Users clamp a sensor of up to 1 kg to a short post at the tail of a tracked robot, up to 300 mm above its 3 mm deck. Design the member under the deck that carries this post between two 8 mm side plates, inner faces 175 mm either side of the post's axis. The deck lies 3.2 mm above the plates' top edges, with a soft foam gasket squeezed between them. Reckon with 3 g of shock, about 9 N m. The post's flange has three M4 screws on a 42 mm circle, one of them straight ahead of the axis. The tail cover's flange begins 17 mm behind the axis. A 10 mm cable hole comes through the deck 89 mm to the left and 3 mm behind, with a 12 mm grommet lip under it.

A flat bar, laser-cut from 12 mm 6061-T6 and then drilled and tapped, reaches both side plates and gives M4 screws ample thread. It runs from 27 mm ahead of the post to 16 mm behind it, which leaves 1 mm to the tail cover's flange.

The cable would come down in the middle of the bar's left arm. I notch the rear edge 23 mm deep from 35 to 150 mm out, with 10 mm corner radii, and do the same on the right. Each arm keeps a 20 mm web, while the middle stays full width round the three post threads.

The ends are full width too, so that each takes two M4 threads 30 mm apart. For a fore-and-aft shock each of these carries 9 / 2 / 0.03 = 150 N.

The part in build123d (millimetres):

```python
"""Post bar."""

from math import cos, radians, sin
from build123d import *

PITCH = {2: 0.4, 2.5: 0.45, 3: 0.5, 4: 0.7, 5: 0.8, 6: 1}
M4_THREAD = 10
SIDES = (1, -1)
HULL_W = 366
HULL_TOP = 132
PLATE = 8
WALL_X = HULL_W / 2 - PLATE  # inner face of the side plates
FRAME_SCREW_Z = 127.5
BAR_T = 12
MAST_BAR_SCREW_Y = (-6, 24, 54)  # for another bar, which is not built here
POST_BAR_Y, POST_BAR_SCREW_Y = (-27, 16), (-21, 9)  # from the post
POST_BAR_NOTCH = (35, 150, 23)  # from x, to x, depth
GASKET_GAP = 3.2
DECK_Z = HULL_TOP + GASKET_GAP
POST_CIRCLE = 42
DOWN = (Align.CENTER, Align.CENTER, Align.MAX)


def polar(radius, angle):
    return radius * cos(radians(angle)), radius * sin(radians(angle))


def circle_of(diameter, count, start=0):
    """Evenly spaced points on a bolt circle."""
    return [polar(diameter / 2, start + k * 360 / count) for k in range(count)]


def facing(origin, way):
    """The place of a screw's head or a hole's mouth, looking out along a direction."""
    return Plane(origin, z_dir=way).location


POST_HOLES = circle_of(POST_CIRCLE, 3, 30)


def drill(points, diameter):
    """Through holes along z."""
    with Locations(*points):
        Hole(diameter / 2)


def tap(places, size, depth):
    """Blind threads, drilled three pitches deeper."""
    with Locations(*places):
        Cylinder(size / 2, depth, align=DOWN, mode=Mode.SUBTRACT)
        Cylinder((size - PITCH[size]) / 2, depth + 3 * PITCH[size], align=DOWN, mode=Mode.SUBTRACT)


BAR_SCREW_Z = FRAME_SCREW_Z - DECK_Z + BAR_T
MAST_BAR_M4, POST_BAR_M4 = ([facing((side * WALL_X, y, BAR_SCREW_Z), (side, 0, 0)) for side in SIDES for y in row] for row in (MAST_BAR_SCREW_Y, POST_BAR_SCREW_Y))

(front, back), (start, end, depth) = POST_BAR_Y, POST_BAR_NOTCH
with BuildPart() as bar:
    with BuildSketch():
        with Locations((0, front)):
            Rectangle(2 * WALL_X, back - front, align=(Align.CENTER, Align.MIN))
        with Locations(*[(side * (start + end) / 2, back) for side in SIDES]):
            RectangleRounded(end - start, 2 * depth, 10, mode=Mode.SUBTRACT)
    extrude(amount=BAR_T)
    drill(POST_HOLES, 4)
    tap(POST_BAR_M4, 4, M4_THREAD)

result = bar.part
```
